Two joints of a welding robot end on replaceable stops. One piece has to serve in both places.

- Place A, one per robot: a cast-iron rib 44 mm wide. The piece ends 50 mm above the rib's face and takes 11.3 kN at 43.5 mm. The rib is about 150 mm deep.
- Place B, two per robot: an aluminium casting. The piece ends 40 mm above the seat's mouth and takes 13.9 kN at 35 mm. Up to 55 mm of depth is free for its seat.
- A polyurethane sleeve of 23.2 mm bore and 16 mm length is stretched over the free end in both places.
- These loads must not bend it visibly. A full-speed overrun may bend it but not snap it.
- It must come out with a puller.
- 450 pieces a year.

In the aluminium, 40 mm stand free and 50 mm sit in the seat. The same 90 mm leave 40 mm in the iron rib below the 50 mm that stand free there, so one plain pin fits both places. I turn it from S355 bar and leave it soft, because a hardened pin could snap in an overrun.

The diameter is 24 mm, nominally 0.04 mm less for a sliding fit. That stretches the 23.2 mm sleeve enough to grip, and leaves 10 mm of iron on each side in the rib.

The moments are nearly equal: 11.3 × 43.5 and 13.9 × 35 are both about 490 N m. With a section modulus of 1,357 mm³ that is some 360 MPa, so the outermost fibre just passes yield, which is 345 MPa for S355 of this thickness. The full section yields only near 800 N m, so the pin stays practically straight, but there is little in hand.

With no shoulder, it can be bedded in retaining compound at either depth. A smooth round end would give a puller nothing to hold, though, and even a medium-strength compound, at some 6 MPa over the 3,770 mm² of seat in the aluminium, holds it with about 23 kN. So the free end has an M12 thread on its axis, 20 mm deep, and a class 8.8 screw in it bears about twice that pull. The drilled hole ends some 25 mm down, above the seat's mouth in both places, so the pin keeps its full section where it bends most. A 1 mm chamfer at both ends leads it into its seat and the sleeve onto it.

The model, in FreeCAD:

```python
"""Short stop pin."""

import math
import FreeCAD as App
import Part
from FreeCAD import Vector

# Short stop pin
d = 24
length = 90
edge = 1
SLIP = 0.04  # off a spigot

# Puller thread
thread_d = 12
depth = 20
pitch = 1.75
above = 0.5


def pilot_drill(d, depth, pitch):
    """Diameter and full depth of the drill that prepares a tapped hole."""
    return round(d - pitch, 1), depth + 2 * pitch


def hole_cutters(top):
    drill_d, drill_depth = pilot_drill(thread_d, depth, pitch)
    down = Vector(0, 0, -1)
    thread = Part.makeCylinder(thread_d / 2, depth + above, Vector(0, 0, top + above), down)
    drill = Part.makeCylinder(drill_d / 2, drill_depth, Vector(0, 0, top), down)
    tip = Part.makeCone(drill_d / 2, 0, drill_d / 2 * math.tan(math.radians(20)), Vector(0, 0, top - drill_depth), down)
    return [thread, drill, tip]


blank = Part.makeCylinder((d - SLIP) / 2, length)
rims = [e for e in blank.Edges if isinstance(e.Curve, Part.Circle)]
piece = blank.makeChamfer(edge, rims)

# in the free end; it stops short of the seat's mouth
for cutter in hole_cutters(length):
    piece = piece.cut(cutter)

result = piece.removeSplitter()
Part.show(result)
```
